On top of a field robot's mast sits a plastic radio and sensor box, 102 × 84 × 60 mm, and this part carries it and ties an amber beacon's sheet-steel bracket to the mast. From the middle of the box's footprint, x forward, the box has four M4 threads at ±42, ±35 mm and a 12 mm cable spigot below at (4, −12); the mast's post is a steel channel 60 mm wide with 4 mm walls, open to the rear, whose end supports the part from x 9 to 55, and the beacon bracket's wall, 94 mm wide over its folded ears and 53 mm high, stands at x −56. Box and beacon weigh about 0.33 kg, shake with the machine over rough soil and get brushed by branches in all weathers; 80 are needed a year.

The load is small, so the shape follows the box and the two steel neighbours. A tray of 2 mm S235 can be welded to both, and is laser-cut and folded from one blank.

The floor is 112 mm long, which reaches from the bracket's wall to just past the front of the post. Two sides fold up 52 mm high and 94 mm apart outside, flush with the bracket. They leave the box 3 mm a side, take the branches and stiffen the floor where it overhangs behind the post. Their free corners are rounded to 8 mm.

Four 4.5 mm holes let the box be screwed on from below. They lie 35 mm from the middle, so the screw heads just clear the 60 mm post. A 14 mm hole passes the cable spigot, which comes down in the channel's open side. Front and rear stay unfolded.

The part in CadQuery (millimetres):

```python
"""Head tray."""

import cadquery as cq

CLEAR = {3: 3.4, 4: 4.5, 5: 5.5, 6: 6.6, 8: 9, 10: 11}  # clearance holes
SIDES = (-1, 1)  # right and left, or rear and front
CORNERS = [(end, side) for end in SIDES for side in SIDES]
HEAD_T = 2
HEAD_L = 112
HEAD_Y = 47
HEAD_H = 52
HEAD_LEAD = (4, -12)
HEAD_SCREWS = [(end * 42, side * 35) for end, side in CORNERS]

inside = (
    cq.Workplane("XY", origin=(0, 0, HEAD_T))
    .box(HEAD_L, 2 * (HEAD_Y - HEAD_T), HEAD_H, centered=(True, True, False))
    .edges("|X and <Z")
    .fillet(HEAD_T)
)
tray = (
    cq.Workplane("XY")
    .box(HEAD_L, 2 * HEAD_Y, HEAD_H, centered=(True, True, False))
    .edges("|X and <Z")
    .fillet(2 * HEAD_T)
    .cut(inside)
    .edges("|Y and >Z")
    .fillet(8)
)
tray = (
    tray.copyWorkplane(cq.Workplane("XY", origin=(0, 0, HEAD_T)))
    .pushPoints(HEAD_SCREWS)
    .hole(CLEAR[4])
    .pushPoints([HEAD_LEAD])
    .hole(14)
)

result = tray
```
